We need the block against which a drawn-out server locks. It sits on the web of a slide's middle rail, near the mouth. Datum: the block's centre in x, the rail's mid-height in y, the web's upper face as z 0.

Two pawls on the moving rail close on it from both ends. Their faces lean 24° from square, with 12 mm between them at y 6.6, widening as y grows. They are 1.9 mm thick, from z 3.2 to 5.1. They swing clear towards y 0, and must be free of the block at y 6.6. When the slide is shut, a tab of the moving rail stops against the block's end towards the mouth, which is +x. The tab spans y 7.8 to 9.0 and comes down to z 2.4.

The moving rail's web passes at z 5.2. Its flange passes outside y 9.9 and comes down to z 1.0. A rib rises 1 mm from the middle rail's web inside y 7.5. That web is 1.21 mm thick and has 3.1 mm holes at x −3.5 and 8.5, y 9.9, countersunk below.

One block may take 300 N either way. Greased; 120,000 a year.

The two ends copy the pawls' 24° lean, so each pawl bears on a full face and can still swing out. At y 6.6 the block is 11 mm long, which leaves the locked rail 1 mm of play.

It stands 4.94 mm high, under the passing web, and overlaps the pawls by 1.7 mm of their thickness. The upper part ends at y 9.4, inside the flange. The foot is only 0.8 mm thick and reaches on beneath that flange to y 11.6, where there is room for the studs. It starts at y 7.6 to clear the rib.

Two 3 mm studs lie in line along the blow. Together they have 14 mm², so 300 N shears them at 21 MPa.

Leaning faces, a stepped body and studs in one small steel piece suit metal injection moulding, in 42CrMo4, zinc plated. It stays unhardened because the studs are staked flush, so wear of the faces has to be tested.

The model, in OpenSCAD:

```openscad
// Stop block. Its ends lean like the pawls' faces, so that a pawl holds by itself and yet swings clear; its studs lie behind the blow.
//
// Drawn in the slide's frame: the brief's datum, the block's centre on the web's upper face, lies at x -31, z 3.16.

$fn = 96;
eps = 0.01;

T = 1.21;
MIDDLE_Z = 1.95;
FLOOR = MIDDLE_Z + T;
FOOT_Y = 7.6;
INNER_STROKE = 316;
GUIDE_T = 0.8;
STUD_Y = 9.9;
STUD_D = 3;
STUD_HEAD = 4.4;
LOCK_X = -346.5;
PAWL_SPAN = 26;
PAWL_X = [LOCK_X + PAWL_SPAN, LOCK_X - PAWL_SPAN];
PAWL_L = 20;
FACE_A = 24;
BLOCK_Y = [6.6, 9.4];
BLOCK_L = 11;
BLOCK_TOP = 8.1;
BLOCK_X = PAWL_X[1] + PAWL_L + INNER_STROKE + BLOCK_L / 2;
BLOCK_STUDS = [for (x = [-3.5, 8.5]) [BLOCK_X + x, STUD_Y]];

lean = (BLOCK_Y[1] - BLOCK_Y[0]) * tan(FACE_A);
neck = 5.3;
draft = 0.6;
xs = [BLOCK_X - BLOCK_L / 2 - lean, BLOCK_STUDS[1][0] + 3];

module block(xs, ys, zs) {
    translate([xs[0], ys[0], zs[0]])
        cube([xs[1] - xs[0], ys[1] - ys[0], zs[1] - zs[0]]);
}

// Studs through the middle rail's web, staked flush.
module studs(points) {
    r = STUD_D / 2;
    rim = STUD_HEAD / 2;
    sunk = rim - r;
    for (p = points)
        translate([p[0], p[1], MIDDLE_Z])
            rotate_extrude()
                polygon([
                    [0, 0],
                    [rim, 0],
                    [r, sunk],
                    [r, T + eps],
                    [0, T + eps]
                ]);
}

// Corners of the stop's outline at height z, each side moved in by inset.
function stop_outline(inset, z) =
    let (
        front = BLOCK_L / 2 + inset * tan(FACE_A) - inset / cos(FACE_A),
        back = BLOCK_L / 2 + lean - inset * tan(FACE_A) - inset / cos(FACE_A)
    )
    [
        [BLOCK_X - front, BLOCK_Y[0] + inset, z],
        [BLOCK_X + front, BLOCK_Y[0] + inset, z],
        [BLOCK_X + back, BLOCK_Y[1] - inset, z],
        [BLOCK_X - back, BLOCK_Y[1] - inset, z]
    ];

module stop() {
    polyhedron(
        points = concat(
            stop_outline(0, neck),
            stop_outline((BLOCK_TOP - neck) * tan(draft), BLOCK_TOP)
        ),
        faces = [
            [0, 1, 2, 3],
            [7, 6, 5, 4],
            [4, 5, 1, 0],
            [5, 6, 2, 1],
            [6, 7, 3, 2],
            [7, 4, 0, 3]
        ]
    );
}

union() {
    block(xs, [FOOT_Y, STUD_Y + 1.7], [FLOOR, FLOOR + GUIDE_T]);
    block(xs, [FOOT_Y, BLOCK_Y[1]], [FLOOR, neck]);
    stop();
    studs(BLOCK_STUDS);
}
```
